The front steering drive of our die cart lies open on top of the right wheel housing. It needs a guard against chips, feet and fingers; twelve a year.

Coordinates are x to the left of the cart's centre, y from its front, z from the floor. The housing top is at z 480. On it turn a 350 mm gear at (-1,018, 415) and a 110 mm pinion at (-1,018, 635), whose washer reaches z 519. An encoder bracket runs forward from the gear's centre to y 171, with screw heads up to z 530.2. A cable comes up at (-845, 737).

The lowered deck comes down to z 540 inward of x -1,030. A sensor takes the room ahead of y 88, and the housing ends at x -1,220.

Threaded M6 blocks stand ready. Their faces are at x -1,205 for y 265 and 673, and at y 113 for x -1,015, all at z 490.

Height decides this guard: 530.2 mm below it and 540 above leave under 10 mm for sheet and both gaps. With 3 mm sheet and the top at 535, there is 1.8 mm over the screw heads and 5 mm under the deck. A thicker top would use up one of those gaps.

The sheet alone doesn't bear a foot: 80 kg on its middle bend it by about 3 mm, so it presses on the encoder bracket 1.8 mm below. A flat bar of 40 x 8 mm, 374 long, is therefore stitch-welded crosswise under the top from y 445 to 485, just behind the bracket. That holds the sag to about 1 mm, and the bar's underside at z 524 clears gear and cable.

It is a tray of S235, cut by laser and folded on the brake, 386 x 717 mm and 55 high. Flanges on all four sides reach down to the housing, so chips can't drift in under them, and they stiffen the thin top. At twelve a year a drawn cover would never repay its tool.

Round reliefs of 4 mm at the corners let the four bends run out without tearing. They leave a hole of about 5 mm at each corner of the top, where chips would fall in, so these are welded shut after folding. Three 6.6 mm holes in the flanges meet the threaded blocks, two at the side and one in front. No screw head stands on top, where the deck comes close.

The part in CadQuery (millimetres):

```python
"""Right cover. x and y are the cart's; z = 0 is the underside of the top sheet, 532 above the floor."""

import math
import cadquery as cq

COVER = 3
COVER_BEND = 3
CLEARANCE = {3: 3.4, 4: 4.5, 5: 5.5, 6: 6.6, 8: 9, 10: 11, 12: 13.5, 16: 17.5}
CLEAT = 20
RIGHT_COVER, RIGHT_COVER_H = [(-1208, 110), (-822, 110), (-822, 827), (-1208, 827)], 55
RELIEF = 2
LAP = COVER_BEND - 0.3
CLEAT_Z = CLEAT / 2 - (RIGHT_COVER_H - COVER)

BAR_YS, BAR_H = (445, 485), 8  # a flat bar, stitch-welded under the top, bears a foot
BEND, WELD_R = COVER_BEND + COVER, 5.5  # the corner welds stay within the bends' outer radius
XS, YS = [(low + BEND, high - BEND) for low, high in zip(RIGHT_COVER[0], RIGHT_COVER[2])]  # the flat of the top, between the bends
WIDTH, LENGTH = XS[1] - XS[0], YS[1] - YS[0]
MIDDLE = (sum(XS) / 2, sum(YS) / 2)
CORNERS = [(x, y) for x in XS for y in YS]


def flange(corner, way, length):
    """A bend and the wall that hangs from it, along one edge of the top; way runs counterclockwise round the cover."""
    side = cq.Plane(origin=(*corner, 0), xDir=(-way[1], way[0], 0), normal=(*way, 0))
    s = math.sqrt(0.5)
    knee = (
        cq.Workplane(side)
        .workplane(offset=RELIEF)
        .moveTo(0, 0)
        .threePointArc((-COVER_BEND * s, COVER_BEND * (s - 1)), (-COVER_BEND, -COVER_BEND))
        .lineTo(-BEND, -COVER_BEND)
        .threePointArc((-BEND * s, BEND * s - COVER_BEND), (0, COVER))
        .close()
        .extrude(length - 2 * RELIEF)
    )
    wall = (
        cq.Workplane(side)
        .workplane(offset=-LAP)
        .moveTo(-BEND, COVER - RIGHT_COVER_H)
        .rect(COVER, RIGHT_COVER_H - BEND, centered=False)
        .extrude(length + 2 * LAP)
    )
    return knee.union(wall)


# The top lies on z = 0 to COVER, with reliefs at its corners
part = (
    cq.Workplane("XY", origin=(*MIDDLE, 0))
    .box(WIDTH, LENGTH, COVER, centered=(True, True, False))
    .cut(cq.Workplane("XY").pushPoints(CORNERS).circle(RELIEF).extrude(COVER))
)

for corner, way, length in (
    ((XS[0], YS[0]), (1, 0), WIDTH),
    ((XS[1], YS[0]), (0, 1), LENGTH),
    ((XS[1], YS[1]), (-1, 0), WIDTH),
    ((XS[0], YS[1]), (0, -1), LENGTH),
):
    part = part.union(flange(corner, way, length))

# welds that shut the corner reliefs after folding
part = part.union(cq.Workplane("XY", origin=(0, 0, -COVER_BEND)).pushPoints(CORNERS).sphere(WELD_R))

bar = cq.Workplane("XY", origin=(MIDDLE[0], sum(BAR_YS) / 2, -BAR_H / 2)).box(WIDTH, BAR_YS[1] - BAR_YS[0], BAR_H)
part = part.union(bar)

# Clearance holes over the cleats that hold this cover
side_holes = (
    cq.Workplane("YZ", origin=(RIGHT_COVER[0][0], 0, 0))
    .pushPoints([(y, CLEAT_Z) for y in (265, 673)])
    .circle(CLEARANCE[6] / 2)
    .extrude(COVER + 1)
)
front_hole = (
    cq.Workplane("XZ", origin=(0, RIGHT_COVER[0][1] + COVER + 1, 0))
    .pushPoints([(-1015, CLEAT_Z)])
    .circle(CLEARANCE[6] / 2)
    .extrude(COVER + 1)
)

result = part.cut(side_holes).cut(front_hole)
```
